Each front leg of a walking robot swings on a servo that this bracket holds above the thorax; one shape should serve left and right, four pieces a year. Take as datum the point on the plate's top under the servo's axis, at mid-thickness of the servo: the axis lies crosswise 29 mm up, the nose points forward, the flanges measure 31 mm over their outer faces, and their lower M2.5 holes, with nuts, are 15 mm below the axis at x = 4 and -30 mm. The plate has 3.4 mm holes at x = -27 and 2, y = ±11, open to screws from below. A foot load of 30 N acts about 100 mm outboard, and the servo stalls at 2.5 N m. At plate level the leg swings past, so nothing may stand more than 17 mm from the centre plane, and a finger must reach the bus plug under the servo, 22 mm behind its axis.

The foot load tips the bracket sideways with 30 x 0.1 = 3 N m. Across screw rows 22 mm apart that is 136 N a row, or 68 N a screw. The base is therefore a solid 11 mm block with 8 mm deep holes for brass M3 inserts, rather than a thin flange with nuts.

Two 3 mm tabs rise beside the servo's flanges with 0.1 mm play. At stall their screws, 34 mm apart, take 2.5/0.034 = 74 N, or 37 N on each side.

The block narrows from 37.2 mm across at its top to 33.2 mm at the plate, 16.6 mm from the centre, so the leg can pass. Behind x = -15 a 14 mm wide slot runs through its full height and opens to the rear for the plug.

The bracket is symmetrical about its centre plane, so one shape fits both sides. PA12 powder printing makes four a year without tooling.

The part in FreeCAD (millimetres):

```python
"""Hip mount. Origin on the plate's top under the servo's output axis, at mid-thickness, x forward and z up; the same piece serves both sides."""

import FreeCAD as App
import Part
from FreeCAD import Vector


class MX28:
    """Dynamixel sizes. Origin on the output axis at mid-thickness, horn toward +z, tail toward -y."""
    half = 17.8  # half the width over the flanges
    waist = 12  # half the width of the gear case
    tail = 38.6  # axis to the far end of the flanges
    flange = 15.5  # mid-plane to the flanges' outer faces
    row = 15  # x of the side holes
    holes = (4, -13, -30)  # y of the side holes
    port = -22  # y of the two bus sockets


BUS_SOCKET = (9.9, 4.9, 5.9)
HIP_Z = 29
WALL = 3
ROOM = 0.2  # between a bracket and a servo's case
TAB_PLAY = 0.1  # between a tab and the flange that it is screwed to
TAB_MARGIN = 4  # beyond the outer screws of a tab
LEAD_IN = 0.4
CLEAR = {2: 2.3, 2.5: 2.8, 3: 3.4}  # clearance holes
FINGER_W = 14
MOUNT_TAPER = 2  # a hip mount narrows by so much a side toward its foot, where the leg swings past
MOUNT_SCREWS = [(x, y) for x in (-27, 2) for y in (-11, 11)]  # x and y from the origin
INSERT_HOLE = {3: 4, 4: 5}  # for heat-set brass inserts


def mirrored(half):
    """A closed outline from its half on the +y side."""
    return [*half, *[(z, -y) for z, y in reversed(half)], half[0]]


HIP_HOLES = MX28.holes[::2]

web, half = HIP_Z - MX28.half - ROOM, MX28.flange + TAB_PLAY + WALL
inner = MX28.flange + TAB_PLAY
top = HIP_Z - MX28.waist - ROOM
back, front = min(HIP_HOLES) - TAB_MARGIN, max(HIP_HOLES) + TAB_MARGIN

# A U that takes the servo's two flanges, on a tapered foot
profile = mirrored([
    (0, half - MOUNT_TAPER),
    (web, half),
    (top, half),
    (top, inner + LEAD_IN),
    (top - LEAD_IN, inner),
    (web, inner),
])
wire = Part.makePolygon([Vector(back, y, z) for z, y in profile])
mount = Part.Face(wire).extrude(Vector(front - back, 0, 0))

# Screw holes through both tabs
cuts = [
    Part.makeCylinder(CLEAR[2.5] / 2, 2 * half + 2, Vector(x, -half - 1, HIP_Z - MX28.row), Vector(0, 1, 0))
    for x in HIP_HOLES
]

# Opens the web from the servo's tail to beyond the bus socket
finger_end = MX28.port + BUS_SOCKET[0] / 2 + 2
cuts.append(Part.makeBox(MX28.tail, FINGER_W, web + 2, Vector(finger_end - MX28.tail, -FINGER_W / 2, -1)))

# Insert holes in the foot
for x, y in MOUNT_SCREWS:
    cuts.append(Part.makeCylinder(INSERT_HOLE[3] / 2, 8, Vector(x, y, 0)))

result = mount.cut(cuts).removeSplitter()
Part.show(result)
```
